Fixed axle for the wheels inside a rubber-track unit. It also holds the unit's two side plates apart.

- Side plates: inner faces 110 mm apart, with 11 mm holes for M10 bolts from outside.
- Wheel: 96 mm wide, centred between the plates, turning on two 20 x 47 x 14 mm ball bearings set flush with its faces.
- Loose spacers fill the room between bearings and plates.
- At one wheel in five, the plates have slots 11 mm wide instead of holes, and a 4 mm tension fork bears on the axle's 20 mm ends.
- Load: up to 4.8 kN across the wheel, in a knock on a stair edge.
- Wet and muddy; replaceable with spanners.
- 1200 a year.

At 1200 a year this is bar work for a lathe, so I choose free-cutting steel and zinc plate it, with seats and threads masked.

The axle is exactly 110 mm long. The bolts pull both plates against its ends, so it serves as a frame spacer as well. Each end has an M10 thread 25 mm deep.

The bearings set the 20 mm diameter, made 0.01 mm over for a light press. Between them the axle is 25 mm thick for 68 mm. These shoulders stop the inner rings where the outer rings sit flush with the wheel.

Strength is checked at a bearing seat, where the bolt hole weakens it. Half of 4.8 kN acts 14 mm from the plate: 33.6 N m on a 20 mm bar with a 10 mm hole gives about 46 MPa.

CAD program (build123d, mm):

```python
"""Wheel axle."""

from build123d import *

PITCH = {3: 0.5, 4: 0.7, 5: 0.8, 6: 1, 8: 1.25, 10: 1.5, 12: 1.75}
LEAD_IN = 0.5
SHAFT_PRESS_FIT = 0.01
TAP_DEPTH, TAP_HOLE_DEPTH = 25, 30  # blind M10 holes in the axle's ends
WHEEL_BEARING = (20, 47, 14)  # 6204
TRACK_GAP = 110
WHEEL_W = 96
AXLE_SHOULDER_D = 25


def half_section(*points):
    """Half section of a turned piece from (diameter, z) or (diameter, z, chamfer)."""
    spots = [Vector(p[0] / 2, p[1]) for p in points]
    outline = []
    for k, (spot, point) in enumerate(zip(spots, points)):
        neighbours = (spots[k - 1], spots[(k + 1) % len(spots)])
        outline += [spot + (n - spot).normalized() * point[2] for n in neighbours] if len(point) > 2 else [spot]
    with BuildSketch(Plane.XZ) as sketch:
        Polygon(*outline, align=None)
    return sketch.sketch


def blind_thread(d, face, way):
    """Section points of a tapped hole in a shaft's end, from the drill's point to the mouth."""
    core = d - PITCH[d]
    return [(0, face - way * (TAP_HOLE_DEPTH + 0.3 * core)), (core, face - way * TAP_HOLE_DEPTH), (core, face - way * TAP_DEPTH), (d, face - way * TAP_DEPTH), (d, face)]


d, half, shoulder = WHEEL_BEARING[0] + SHAFT_PRESS_FIT, TRACK_GAP / 2, WHEEL_W / 2 - WHEEL_BEARING[2]
with BuildPart() as part:
    revolve(half_section(
        *blind_thread(10, -half, -1), (d, -half, LEAD_IN), (d, -shoulder), (AXLE_SHOULDER_D, -shoulder), (AXLE_SHOULDER_D, shoulder),
        (d, shoulder), (d, half, LEAD_IN), *blind_thread(10, half, 1)[::-1]), Axis.Z)

result = part.part
```
